An encoder rides on a motor's shaft by its own bearings, and this part must keep its body from turning without forcing those bearings. In one plane, seen from the shaft's axis, the encoder body offers two M2.5 screws at (0, ±16.8) mm and the motor's end shield two M3 screws at (±31.5, 0) mm. The shaft may run out by 0.05 mm sideways and grow 0.1 mm endways, for years at up to 4,500 rpm and 90 °C. The last 4° of the encoder's angle are set here, at assembly. A 12 mm hub passes through the middle, columns 8 mm wide stand at radius 33 and 45°, and the cover leaves a circle of 76 mm. The yearly need is 20,000.

Stiff in rotation but soft in every other direction calls for thin arms in two crossed pairs. The part is stamped from 0.3 mm hard 301 strip, which is springy and won't rust.

- From each encoder screw an arm 1.5 mm wide runs along x to an elbow; from there a second arm runs along y to the shield's ear. One pair bends for movement in y, the other for movement in x.
- A 3 mm spoke through a central ring ties the two elbows together, so they can't swing separately and let the body turn.
- Between its screw's eye or ear and the spoke, an arm is free for about 18 mm, so its stiffness is at most 12EI/L³ = 33 N/mm in the plane. A run-out of 0.05 mm thus costs about 3 N for the pair. Endways the thin strip is far softer.
- The ears have slots 8 mm long for the M3 screws. They allow 2.3 mm each way at radius 31.5, or 4°.
- Each elbow's outer corner is cut off by 2.5 mm at 45°. A square corner would come within 0.1 mm of a column at one end of those 4°. The screws have 0.2 mm of play in their holes, so it could touch and force the bearings. The cut leaves more than 0.4 mm.
- The ring's 17 mm bore clears the hub, and inner corners are rounded 0.5 mm against cracks.

The part in CadQuery (millimetres):

```python
"""Tether."""

import math
import cadquery as cq

CLEARANCE = {2: 2.2, 2.5: 2.9, 3: 3.4, 4: 4.5, 5: 5.5}
TETHER_SCREW_R = 31.5
TETHER_T = 0.3
TETHER_D, TETHER_BORE, TETHER_EAR, TETHER_EYE, TETHER_SLOT, BODY_SCREW_R = 25, 17, (8, 12), 6, 8, 16.8
TETHER_ELBOW_X, TETHER_ARM_W, TETHER_SPOKE_W = 25, 1.5, 3
TETHER_ELBOW_CUT = 2.5  # off each elbow's outer corner, which else could touch a column of the cover

TETHER_SCREWS = [(TETHER_SCREW_R, 0), (-TETHER_SCREW_R, 0)]
BODY_SCREWS = [(0, BODY_SCREW_R), (0, -BODY_SCREW_R)]


def tether_outline():
    """Two arms to the encoder and two, across them, to the shield: stiff against turning, and soft against run-out and end float."""
    x, y = TETHER_ELBOW_X, -BODY_SCREW_R
    spokes = (
        cq.Workplane("XY")
        .transformed(rotate=(0, 0, math.degrees(math.atan2(y, x))))
        .rect(2 * math.hypot(x, y), TETHER_SPOKE_W)
        .extrude(TETHER_T)
        .intersect(cq.Workplane("XY").rect(2 * TETHER_ELBOW_X, 2 * BODY_SCREW_R).extrude(TETHER_T))
        .moveTo(0, 0)
        .circle(TETHER_D / 2)
        .extrude(TETHER_T)
    )
    arm = (
        cq.Workplane("XY")
        .moveTo(0, y)
        .rect(TETHER_EYE, TETHER_EYE)
        .extrude(TETHER_T)
        .moveTo(0, y)
        .rect(x + TETHER_ARM_W / 2, TETHER_ARM_W, centered=(False, True))
        .extrude(TETHER_T)
        .moveTo(x, y)
        .rect(TETHER_ARM_W, BODY_SCREW_R + TETHER_EAR[1] / 2, centered=(True, False))
        .extrude(TETHER_T)
        .moveTo(x, TETHER_EAR[1] / 2 - TETHER_SPOKE_W)
        .rect(TETHER_SCREW_R - x, TETHER_SPOKE_W, centered=False)
        .extrude(TETHER_T)
        .moveTo(*TETHER_SCREWS[0])
        .rect(*TETHER_EAR)
        .extrude(TETHER_T)
    )
    corner = (x + TETHER_ARM_W / 2, y - TETHER_ARM_W / 2)
    return (
        arm.union(arm.rotate((0, 0, 0), (0, 0, 1), 180))
        .union(spokes)
        .pushPoints([corner, (-corner[0], -corner[1])])
        .polygon(4, 2 * TETHER_ELBOW_CUT)
        .cutThruAll()
        .edges("|Z")
        .fillet(0.5)
    )


holes = (
    cq.Workplane("XY")
    .circle(TETHER_BORE / 2)
    .pushPoints(BODY_SCREWS)
    .circle(CLEARANCE[2.5] / 2)
    .extrude(TETHER_T)
)
slots = (
    cq.Workplane("XY")
    .pushPoints(TETHER_SCREWS)
    .slot2D(TETHER_SLOT, CLEARANCE[3], 90)
    .extrude(TETHER_T)
)

result = tether_outline().cut(holes).cut(slots)
```
